- First gear of a servo gearbox, carried on the end of the motor's shaft.
- Datum: z 0 at the motor's mounting face, counting rearward.
- Shaft: front end at z -16, 28 mm outside, with a 20 mm socket 26 mm deep and a 1.2 mm chamfer at its mouth. A 5 mm pin crosses both pieces at z -8.
- Mating wheel: 65 teeth, module 1.5, left-hand helix of 14.9°, profile shift -0.2, z -47 to -23, axis 69.86 mm away. The ratio is 65:25.
- It must enter through a 110 mm opening.
- 50 N m at worst, up to 3,000 rpm, both ways, in oil at up to 90 °C.
- 400 a year.

With 25 teeth the pinion is 42.4 mm across, and passes the opening easily. The teeth run from z -48 to -22, 1 mm past the wheel at each end, so that small errors endwise cost no width. A right-hand helix and a shift of +0.2 match the wheel at the given distance.

The flanks need a hard case, so the piece is 16MnCr5: turned, hobbed, case-hardened and smoothed. Only the shank and its fillet are ground.

The shank is 20.03 mm, a press fit in the socket, and ends 2 mm short of its floor. A 28 mm collar seats on the shaft's end.

The tooth force, 2.75 kN at 19 mm from the shoulder, and the helix's thrust, 0.69 kN at 19.4 mm from the axis, bend the shank there with about 74 MPa in the worse direction. A 1 mm fillet eases that corner, and the socket's chamfer clears it.

The model, in FreeCAD:

```python
"""Motor pinion."""

import FreeCAD as App
import Part
from FreeCAD import Vector
from math import acos, atan, cos, degrees, hypot, pi, radians, sin, sqrt, tan

EDGE = 0.5  # lead-in chamfer
PRESS = 0.03
COUNTER_Z = 77
MOTOR_Z = 145
BEVEL_Y = 16


class Helical:
    def __init__(self, module, teeth, helix, shift, backlash, z0, z1):
        self.module = module
        self.teeth = teeth
        self.helix = helix
        self.shift = shift
        self.backlash = backlash
        self.z0 = z0
        self.z1 = z1


PRESSURE_ANGLE = 20
FIRST_BACKLASH = 0.1
FIRST_MODULE, FIRST_TEETH = 1.5, (25, 65)
FIRST_HELIX = degrees(acos(FIRST_MODULE * sum(FIRST_TEETH) / 2 / hypot(BEVEL_Y, MOTOR_Z - COUNTER_Z)))
MOTOR_PINION = Helical(FIRST_MODULE, FIRST_TEETH[0], FIRST_HELIX, 0.2, FIRST_BACKLASH, -48, -22)
MOTOR_SEAL = (28, 47, 7)


def steps(start, *rest):
    """Cylinders (d, from, to) in a row, from the start and each one's (d, end)."""
    return [(d, z0, z1) for z0, (d, z1) in zip([start] + [z for _, z in rest], rest)]


SHAFT_NOSE = -16
SHANK_D = 20
SHANK_END = 8
SHANK_FILLET = 1
CROSS_PIN = (5, 26, -8)
PINION_SHANK = steps(MOTOR_PINION.z1, (MOTOR_SEAL[0], SHAFT_NOSE), (SHANK_D + PRESS, SHANK_END))


def polar(r, angle):
    return Vector(r * cos(radians(angle)), r * sin(radians(angle)), 0)


def contour(rows, inside=False, edge=EDGE, wide=()):
    """The (r, z) line along a row of cylinders, its outer corners chamfered; wide gives larger chamfers by their z."""
    out, line = -1 if inside else 1, []
    for k, (d, z0, z1) in enumerate(rows):
        a, b = (min(dict(wide).get(z, edge), max(out * (d - rows[n][0]) / 2, 0) if 0 <= n < len(rows) else d) for n, z in ((k - 1, z0), (k + 1, z1)))
        line += [(d / 2 - out * a, z0), (d / 2, z0 + a), (d / 2, z1 - b), (d / 2 - out * b, z1)]
    return [p for p, q in zip(line, [(-1, 0)] + line) if hypot(p[0] - q[0], p[1] - q[1]) > 1e-6]


def solid_line(line):
    return [(0, line[0][1]), *line, (0, line[-1][1])]


def half_section(points):
    """A closed (r, z) outline, ready to be revolved about z."""
    corners = [Vector(r, 0, z) for r, z in points]
    return Part.Face(Part.makePolygon(corners + corners[:1]))


def pitch_d(gear):
    return gear.module * gear.teeth / cos(radians(gear.helix))


def tip_d(gear):
    return pitch_d(gear) + 2 * gear.module * (1 + gear.shift)


def lead(gear):
    return pi * pitch_d(gear) / tan(radians(gear.helix))


def spline(points):
    curve = Part.BSplineCurve()
    curve.interpolate(points)
    return curve.toShape()


def radius_arc(start, end, radius):
    """The short arc between two points, bulging to the left of the way for a positive radius."""
    chord = end - start
    sagitta = abs(radius) - sqrt(radius ** 2 - (chord.Length / 2) ** 2)
    middle = (start + end) * 0.5 + Vector(0, 0, radius).cross(chord).normalize() * sagitta
    return Part.Arc(start, middle, end).toShape()


def helical_teeth(gear):
    """Involute teeth from z0 to z1, with chamfered ends; at mid-face one of them stands on +x."""
    pitch, tip = pitch_d(gear) / 2, tip_d(gear) / 2
    pressure = atan(tan(radians(PRESSURE_ANGLE)) / cos(radians(gear.helix)))
    base, root, round_r = pitch * cos(pressure), tip - 2.25 * gear.module, 0.2 * gear.module
    height = gear.z1 - gear.z0
    twist, step = 360 * height / lead(gear), 360 / gear.teeth

    def half(r):
        roll = acos(min(base / r, 1))
        return degrees((pi / 2 + 2 * gear.shift * tan(radians(PRESSURE_ANGLE))) / gear.teeth - gear.backlash / 2 / pitch + tan(pressure) - pressure - tan(roll) + roll)

    radii = [root + round_r + (tip - root - round_r) * k / 5 for k in range(6)]
    foot = half(radii[0]) + degrees(round_r / root)
    outline = []
    for at in (k * step - twist / 2 for k in range(gear.teeth)):
        flanks, rounds = [], []
        for s in (-1, 1):
            flanks.append(spline([polar(r, at + s * half(r)) for r in radii]))
            rounds.append(radius_arc(polar(radii[0], at + s * half(radii[0])), polar(root, at + s * foot), s * 1.2 * round_r))
        top = Part.Arc(*[polar(tip, at + s * half(tip)) for s in (-1, 0, 1)]).toShape()
        bottom = Part.Arc(polar(root, at + foot), polar(root, at + step / 2), polar(root, at + step - foot)).toShape()
        outline += [rounds[0], flanks[0], top, flanks[1], rounds[1], bottom]

    # straight sweep, turned by a helix
    sweep = Part.BRepOffsetAPI.MakePipeShell(Part.Wire(Part.makeLine(Vector(0, 0, 0), Vector(0, 0, height))))
    sweep.setAuxiliarySpine(Part.makeHelix(lead(gear), height, 1), True, 0)
    sweep.add(Part.Wire(outline))
    sweep.build()
    sweep.makeSolid()
    teeth = sweep.shape().translated(Vector(0, 0, gear.z0))

    for z, way in ((gear.z0, gear.module), (gear.z1, -gear.module)):
        section = half_section([(tip - 2 * gear.module, z - way), (tip + gear.module, z - way), (tip + gear.module, z + 2 * way)])
        teeth = teeth.cut(section.revolve(Vector(0, 0, 0), Vector(0, 0, 1), 360))
    return teeth


section = half_section(solid_line([(PINION_SHANK[0][0] / 2, MOTOR_PINION.z1)] + contour(PINION_SHANK)[2:]))
shank = section.revolve(Vector(0, 0, 0), Vector(0, 0, 1), 360)
nose_edges = [e for e in shank.Edges if isinstance(e.Curve, Part.Circle) and abs(e.CenterOfMass.z - SHAFT_NOSE) < 0.1]
shank = shank.makeFillet(SHANK_FILLET, [min(nose_edges, key=lambda e: e.Curve.Radius)])

pinion = shank.fuse(helical_teeth(MOTOR_PINION))
cross_hole = Part.makeCylinder(CROSS_PIN[0] / 2, CROSS_PIN[1], Vector(-CROSS_PIN[1] / 2, 0, CROSS_PIN[2]), Vector(1, 0, 0))
pinion = pinion.cut(cross_hole)

result = pinion
Part.show(result)
```
